This hollow shaft carries a robot's wrist and turns in two taper roller bearings, 140 × 190 × 32, whose cup shoulders stand at x = −118 and x = 140 in a housing that narrows to 150 mm between them; a lip seal for a 160 mm track runs at x = 187 to 202. A gear with a 140 mm bore fits over the rear end and is screwed on at x = −165 by twelve M10 on a 115 mm circle, and the wrist joins at x = 420 with a 170 mm recess, a 150 mm bore and twelve M10 threads on a 199 mm circle. Gear and wrist are each located by an 8 mm dowel on the screws' circle, midway between two screws and both on the same side of the shaft. On the opposite side an 8 mm gauge pin fits into the shaft at x = 219; the shaft is at zero when a straight edge touches it and a like pin in the housing at x = 191. Cables run through the middle; the load is 205 kg at x = 1,093 plus about 190 kg at x = 893, with 2,950 N m of torque at peak, and 200 are needed a year.

The shaft is wide at the wrist and narrow at the gear, so it is cast in ductile iron round a core and then turned. Solid bar would mostly become chips.

Both 140 mm seats and the 160 mm seal track are ground in one holding, so they run true to each other. Between the seats the tube is relieved to 138 mm, so the front bearing's inner ring, which has to be pressed over the rear seat first, then runs free until it reaches its own. The rear seat passes the 150 mm neck with 5 mm all round.

The bore is 90 mm at the rear. That leaves a 25 mm wall, with 7.5 mm of iron on each side of the M10 threads. It opens to 108 mm between the bearings and to 150 mm ahead of the seal, and narrows to 140 mm at the joint.

The weakest section is 138/108 mm behind the front bearing. Its moment is 2,011 N × 953 mm + 1,864 N × 753 mm = 3.3 kN m, which gives 21 MPa. The seal track is not hardened, so its wear has to be watched.

CAD program (FreeCAD, mm):

```python
"""Forearm tube, turned about Z: z here is the brief's x, and the wrist's end is up."""

import FreeCAD as App
import Part
from FreeCAD import Vector

LEAD = 1
SLIP = 0.05
PITCH = {10: 1.5}
CLEAR = {10: 11}
POINT = 0.3  # height of a drill's point, in diameters
GAUGE_D, GAUGE_DEPTH = 8, 12  # each axis has reamed holes for the gauge pins by which it is set to zero
SPIGOT = 6
TUBE_BEARING_BORE, TUBE_BEARING_WIDTH = 140, 32  # 32928
TUBE_SEAL_BORE = 160  # DIN 3760
NOSE_X = 205
TUBE_REAR, TUBE_FRONT, TUBE_BORE, TUBE_D, TUBE_WAIST = -165, 420, 90, 204, 176
JOINT_D, JOINT_T, JOINT_SPIGOT, JOINT_SCREWS = 222, 18, 170, (199, 12)
FRONT_CUP = 140
REAR_CUP = -118
GEAR_SCREWS = (115, 12)
NECK_BORE = 150
JOURNAL = TUBE_BEARING_BORE + 0.03  # the shaft for an inner ring, m5
SPIGOT_D = JOINT_SPIGOT - 3 * SLIP


def top(x=0, y=0, z=0):
    return App.Placement(Vector(x, y, z), App.Rotation())


def under(x=0, y=0, z=0):
    return App.Placement(Vector(x, y, z), App.Rotation(Vector(1, 0, 0), 180))


def rear(x=0, y=0, z=0):
    return App.Placement(Vector(x, y, z), App.Rotation(Vector(0, 1, 0), -90))


def ring(place, circle, count):
    places = []
    for k in range(count):
        turn = App.Placement(Vector(), App.Rotation(Vector(0, 0, 1), (180 + 360 * k) / count))
        places.append(place * turn * top(circle / 2))
    return places


def spun(points):
    """The solid of a half section (diameter, z) about Z."""
    corners = [Vector(d / 2, 0, z) for d, z in points]
    face = Part.Face(Part.makePolygon(corners + corners[:1]))
    return face.revolve(Vector(0, 0, 0), Vector(0, 0, 1), 360)


def drilled(places, d, depth, pilot_d, pilot_depth):
    """What drills, taps and reamers take out."""
    points = [(0, 1), (d, 1), (d, -depth)]  # the tools start 1 mm clear of the surface
    if pilot_d < d:
        points.append((pilot_d, -depth))
    if pilot_depth > depth:
        points.append((pilot_d, -pilot_depth))
    points.append((0, -pilot_depth - POINT * pilot_d))
    tool = spun(points)
    return [tool.transformed(at.toMatrix()) for at in places]


outside = [
    # rear bearing's journal
    (JOURNAL - 2 * LEAD, TUBE_REAR),
    (JOURNAL, TUBE_REAR + LEAD),
    (JOURNAL, REAR_CUP + 3 - LEAD),
    (TUBE_BEARING_BORE - 2, REAR_CUP + 12),
    (TUBE_BEARING_BORE - 2, FRONT_CUP - 12),
    # front bearing's journal
    (JOURNAL, FRONT_CUP - 3 + LEAD),
    (JOURNAL, FRONT_CUP + TUBE_BEARING_WIDTH),
    # seal's seat
    (TUBE_SEAL_BORE - 2 * LEAD, FRONT_CUP + TUBE_BEARING_WIDTH),
    (TUBE_SEAL_BORE, FRONT_CUP + TUBE_BEARING_WIDTH + LEAD),
    (TUBE_SEAL_BORE, NOSE_X + 3),
    # nose and waist
    (TUBE_D - 2 * LEAD, NOSE_X + 3),
    (TUBE_D, NOSE_X + 3 + LEAD),
    (TUBE_D, NOSE_X + 40 - LEAD),
    (TUBE_WAIST, TUBE_FRONT - JOINT_T - 20),
    (TUBE_WAIST, TUBE_FRONT - JOINT_T),
    # joint's flange and spigot
    (JOINT_D - 2 * LEAD, TUBE_FRONT - JOINT_T),
    (JOINT_D, TUBE_FRONT - JOINT_T + LEAD),
    (JOINT_D, TUBE_FRONT - LEAD),
    (JOINT_D - 2 * LEAD, TUBE_FRONT),
    (SPIGOT_D, TUBE_FRONT),
    (SPIGOT_D, TUBE_FRONT + SPIGOT - LEAD),
    (SPIGOT_D - 2 * LEAD, TUBE_FRONT + SPIGOT),
]
inside = [
    (TUBE_BORE, TUBE_REAR),
    (TUBE_BORE, REAR_CUP),
    (108, REAR_CUP + 40),
    (108, NOSE_X - 20),
    (NECK_BORE, NOSE_X + 40),
    (NECK_BORE - 10, TUBE_FRONT + SPIGOT),
]
tube = spun(outside + inside[::-1])

TUBE_DOWELS = [top(JOINT_SCREWS[0] / 2, 0, TUBE_FRONT), under(GEAR_SCREWS[0] / 2, 0, TUBE_REAR)]
holes = drilled(ring(top(0, 0, TUBE_FRONT), *JOINT_SCREWS), CLEAR[10], JOINT_T + 2, CLEAR[10], JOINT_T + 2)
holes += drilled(ring(under(0, 0, TUBE_REAR), *GEAR_SCREWS), 10, 22, 10 - PITCH[10], 22 + 2 * PITCH[10])
holes += drilled(TUBE_DOWELS, 8, 10, 8 - 0.3, 10)
# for the gauge pin: at the shaft's zero a straight edge touches it and the pin in the housing
holes += drilled([rear(-TUBE_D / 2, 0, NOSE_X + 14)], GAUGE_D, GAUGE_DEPTH, GAUGE_D - 0.3, GAUGE_DEPTH)

result = tube.cut(holes)
Part.show(result)
```
